In a tape robot's picker this part pushes a cartridge out by 123 mm and pulls it back. It carries its own drive. 3,000 a year, no grease.

Datum: picker's axis, top of its floor; the cartridge leaves toward −y.
- Steel picker: walls x ±53.2; floor 1.5 thick with a slot x ±17; below it a channel, x ±20.5, down to z −3.2.
- Rack in the channel: x 10 to 14, pitch line z −1.2; pinion radius 9.
- Cartridge: 105.4 wide, 21.5 high, label end at y 16.
- Two motors, 12 x 10 x 26, along x at y 52. One drives the pinion; the other, at z 15, a cam whose peg needs stops half a turn apart.
- Two 1.5 mm fingers at z 15, pivots (±48.5, 41.5), springs 4 in diameter at x ±38, y 18 to 36.
- Barcode reader: screws (±14.5, 26), z 8. Sensor: (29.3, 21.5), z 12.5. Both look toward −y.
- Flat cables follow from the tail.
- Push and pull: 15 N.

So many seats on a part that must slide dry on steel call for one acetal moulding. Only the holes for the motors, their screws and the screwdriver are drilled afterwards.

A 2 mm plate lies on the picker's floor with 0.3 mm beside each wall. Two keels, 40 mm long, run in the slot with 0.15 mm of play, and hooks at their ends reach under the floor, so the slider cannot lift. The rack pulls 12 mm off the middle; at a friction of 0.2 a guide of 2 x 0.2 x 12 = 5 mm would already not jam. Windows above the hooks let the mould form them without slides.

A rib 86 mm wide, up to z 19, pushes the cartridge squarely. Two openings in it let reader and sensor look through.

The pinion's motor sits at z 7.8, 9 mm above the rack's pitch line. Its wall ends at z 13.75, so the fingers pass 0.5 mm above it. Beside the cam two posts stop the peg. Bosses take the finger pivots, cradles their springs, and three pins on the tail hold the woven cables.

The model, in FreeCAD:

```python
"""Slider."""

import FreeCAD as App
import Part
from FreeCAD import Vector
from math import radians, tan

SIDES = (-1, 1)


def grid(xs, ys):
    return [(x, y) for x in xs for y in ys]


T15 = 1.5
DRAFT = 0.5
SKIN = 2
PICKER_HALF = 53.2
KEEL, HOOK_OUT, KEEL_DEEP = (17, 30, 70), 3, 3  # the picker's slot that the keels run in: half its width; their ends
PUSHER, MOTOR_Y, SLIDE_Z, GRIP_Z, SLIDE_FACE, GRIP_FACE = 16, 52, 7.8, 15, 18.5, -8
FINGER_PIVOT = (48.5, 41.5)
FINGER_SPRING = (38, 18, 36)
CAM_PEG = (7.9, 2.4)
READER_SCREWS, CABLE_POSTS = grid((-14.5, 14.5), [26]), grid((-12, -4, 4), [66])
TAPE_SENSOR = (29.3, 21.5, 12.5)
SMALL_HOLES = (-4.5, 4.5)


def rect(x0, x1, y0, y1, z, inset=0):
    x0, x1 = min(x0, x1) + inset, max(x0, x1) - inset
    y0, y1 = min(y0, y1) + inset, max(y0, y1) - inset
    corners = [(x0, y0), (x1, y0), (x1, y1), (x0, y1), (x0, y0)]
    return Part.makePolygon([Vector(x, y, z) for x, y in corners])


def box(x0, x1, y0, y1, z0, z1):
    return Part.makeBox(abs(x1 - x0), abs(y1 - y0), z1 - z0, Vector(min(x0, x1), min(y0, y1), z0))


def drafted(x0, x1, y0, y1, height):
    """A drafted block on the floor."""
    inset = height * tan(radians(DRAFT))
    a, b = abs(x1 - x0) / 2, abs(y1 - y0) / 2
    wedge = Part.makeWedge(-a, 0, -b, inset - b, inset - a, a, height, b, b - inset, a - inset)
    wedge = wedge.rotated(Vector(0, 0, 0), Vector(1, 0, 0), 90)  # a wedge narrows along y
    return wedge.translated(Vector((x0 + x1) / 2, (y0 + y1) / 2, SKIN))


def opening(x0, x1, y0, y1, z, height, taper=DRAFT):
    """A drafted opening with sharp corners, from z up, or down if height is negative."""
    inset = abs(height) * tan(radians(taper))
    return Part.makeLoft([rect(x0, x1, y0, y1, z), rect(x0, x1, y0, y1, z + height, inset)], True)


def boss(x, y, z, d, height):
    """A drafted boss, or the hole of a core pin (height is negative); d is at the root."""
    tall = abs(height)
    tip = d / 2 - tall * tan(radians(1.5 * DRAFT))
    cone = Part.makeCone(d / 2, tip, tall, Vector(x, y, z), Vector(0, 0, height / tall))
    return cone.rotated(Vector(x, y, z), Vector(0, 0, 1), -90)  # the seam faces the pusher, inside the sensor's rib


def drill(x, points, d):
    """Holes along x through a motor's wall, at these (y, z)."""
    return Part.makeCompound([Part.makeCylinder(d / 2, 4, Vector(x, y, z), Vector(1, 0, 0)) for y, z in points])


FINGER_Z = GRIP_Z - T15 / 2
KEEL_HOOKS = [(s * (KEEL[0] - 0.15), s * (KEEL[0] + HOOK_OUT), y, y + 8) for s in SIDES for y in (KEEL[1], KEEL[2] - 8)]


def hook_windows():
    """Where the mould reaches the keels' hooks; the sides lean for its shut-off."""
    return Part.makeCompound([opening(*hook, -T15 - 0.2, T15 + 0.2 + SKIN, -3) for hook in KEEL_HOOKS])


drilled = True

half = PICKER_HALF - 0.3
slider = box(-half, half, PUSHER, 53, 0, SKIN)
lower_sides = [e for e in slider.Edges if e.CenterOfMass.z < 0.1 and abs(e.CenterOfMass.x) > half - 0.1]
slider = slider.makeChamfer(1.2, lower_sides)
slider = slider.fuse(box(-24, 24, 50, KEEL[2], 0, SKIN))
slider = slider.cut(box(SLIDE_FACE - 12.5, SLIDE_FACE - 4.3, MOTOR_Y - 9, MOTOR_Y + 9, 0, SKIN))  # the pinion reaches the rack
for hook in KEEL_HOOKS:  # under the picker's floor
    slider = slider.fuse(box(*hook, -KEEL_DEEP, -T15 - 0.2))
slider = slider.fuse(drafted(-43, 43, PUSHER, PUSHER + 2.1, 17))  # pushes the cartridge
for x0, x1 in ((-9, 9), (18, 26)):  # the reader and the sensor look through
    slider = slider.cut(opening(x0, x1, PUSHER - 1, PUSHER + 4, 20, -16))
for face, s, axis, top in ((SLIDE_FACE, -1, SLIDE_Z, FINGER_Z - 0.5), (GRIP_FACE, 1, GRIP_Z, GRIP_Z + 5)):
    lean = (axis - SKIN) * tan(radians(DRAFT))
    slider = slider.fuse(drafted(face - s * lean, face + s * (SKIN + lean), MOTOR_Y - 8, MOTOR_Y + 8, top - SKIN))
for s in SIDES:
    slider = slider.fuse(box(s * (KEEL[0] - 2.15), s * (KEEL[0] - 0.15), *KEEL[1:], -KEEL_DEEP, 0))
    slider = slider.fuse(
        drafted(GRIP_FACE + 1, GRIP_FACE + 4.5, MOTOR_Y + s * 6.8, MOTOR_Y + s * 8.9, GRIP_Z - CAM_PEG[1] / 2 - SKIN)
    )  # stops the cam's peg
    x, y = s * FINGER_SPRING[0], FINGER_SPRING[1]
    slider = slider.fuse(drafted(x - 4, x + 4, y - 1, y + 2.5, GRIP_Z + 1))
    slider = slider.cut(opening(x - 2.3, x + 2.3, y, y + 4, GRIP_Z + 4, -6.1))  # cradle of a finger's spring
    x, y = s * FINGER_PIVOT[0], FINGER_PIVOT[1]
    slider = slider.fuse(boss(x, y, SKIN, 8, FINGER_Z - SKIN))
    slider = slider.cut(boss(x, y, FINGER_Z, 4, SKIN - FINGER_Z))
slider = slider.cut(hook_windows())
for x, y in READER_SCREWS:
    slider = slider.fuse(boss(x, y, SKIN, 4.8, 6))
    slider = slider.cut(Part.makeCylinder(1.7 / 2, 6, Vector(x, y, SKIN)))
x, y, z = TAPE_SENSOR
slider = slider.fuse(boss(x, y, SKIN, 5.6, z - 2 * SKIN))
slider = slider.fuse(drafted(x - 1.2, x + 1.2, PUSHER + 1, y - 2, z - 2 * SKIN))
slider = slider.cut(boss(x, y, z - SKIN, 2.4, 2 * SKIN - z))
for x, y in CABLE_POSTS:  # the flat cable is woven through these
    slider = slider.fuse(boss(x, y, SKIN, 3.5, 12))
if drilled:
    slide_screws = [(MOTOR_Y + y, SLIDE_Z) for y in SMALL_HOLES]
    grip_screws = [(MOTOR_Y + y, GRIP_Z) for y in SMALL_HOLES]
    slider = slider.cut(drill(SLIDE_FACE - 3, [(MOTOR_Y, SLIDE_Z)], 4.1))
    slider = slider.cut(drill(SLIDE_FACE - 3, slide_screws, 1.8))
    slider = slider.cut(drill(GRIP_FACE - 1, [(MOTOR_Y, GRIP_Z)], 4.1))
    slider = slider.cut(drill(GRIP_FACE - 1, slide_screws, 4.1))  # the slide motor's screws are driven through these
    slider = slider.cut(drill(GRIP_FACE - 1, grip_screws, 1.8))

result = slider.removeSplitter()
Part.show(result)
```
